In a brake's wear adjuster, a rod pulls and pushes a ratchet sleeve through this piston, with some lost motion between the two.

Requirements:
- It slides in the sleeve's 16 mm bore, and the sleeve turns round it.
- The sleeve has a floor, and 20 mm above it a retaining ring of 13.5 mm bore. The piston bears on either, and 7 mm of free travel must remain.
- The rod's end is a flat blade, 4 mm thick and 8.5 mm wide. It reaches 4 mm past a cross hole for a 4 × 14 mm dowel, and tilts up to 11 degrees about the dowel.
- The dowel may not work out.
- Push on the floor: about 70 N.
- The bore is full of grease, which must not drag the sleeve along during the free travel.
- 50,000 a year.

Free travel sets the length: 20 − 7 = 13 mm. The diameter is 15.7 mm, loose enough for the sleeve to turn round it in grease.

Loads are small and the number is large, so it is pressed and sintered from steel powder. The 4.3 mm slot for the blade is open at the outer end and runs right across, so a punch forms it and the blade can tilt. Only the dowel's hole is drilled and reamed, as it lies across the pressing direction.

The hole is 7.5 mm from the inner end. With a 2.5 mm floor, the blade's tip has 1 mm to spare when straight, and still clears when tilted. The 14 mm dowel lies within the 15.7 mm diameter, so the sleeve's wall shuts it in and no clip is needed.

A 3 mm vent through the floor lets grease pass. Without it the piston would suck the sleeve after it.

CAD program (OpenSCAD, mm):

```openscad
// Piston. Along z, about its pin, which lies along y.

$fn = 96;

LOOSE = 0.3;
PISTON_BORE = 16;
PISTON_L = 13;
PISTON_FLOOR = 2.5;
PISTON_PIN_AT = 7.5;
PISTON_PIN_D = 4;
VENT_D = 3;
BLADE_T = 4;

module piston() {
    translate([0, 0, -PISTON_PIN_AT])
        cylinder(d = PISTON_BORE - LOOSE, h = PISTON_L);
}

module slot() {
    translate([-PISTON_BORE / 2, -(BLADE_T + LOOSE) / 2, PISTON_FLOOR - PISTON_PIN_AT])
        cube([PISTON_BORE, BLADE_T + LOOSE, PISTON_L]);
}

// lets grease through, so that the piston doesn't suck the sleeve along
module vent() {
    cylinder(d = VENT_D, h = 2 * PISTON_L, center = true);
}

module pin_hole() {
    rotate([90, 0, 0])
        cylinder(d = PISTON_PIN_D, h = 2 * PISTON_BORE, center = true);
}

difference() {
    piston();
    slot();
    vent();
    pin_hole();
}
```
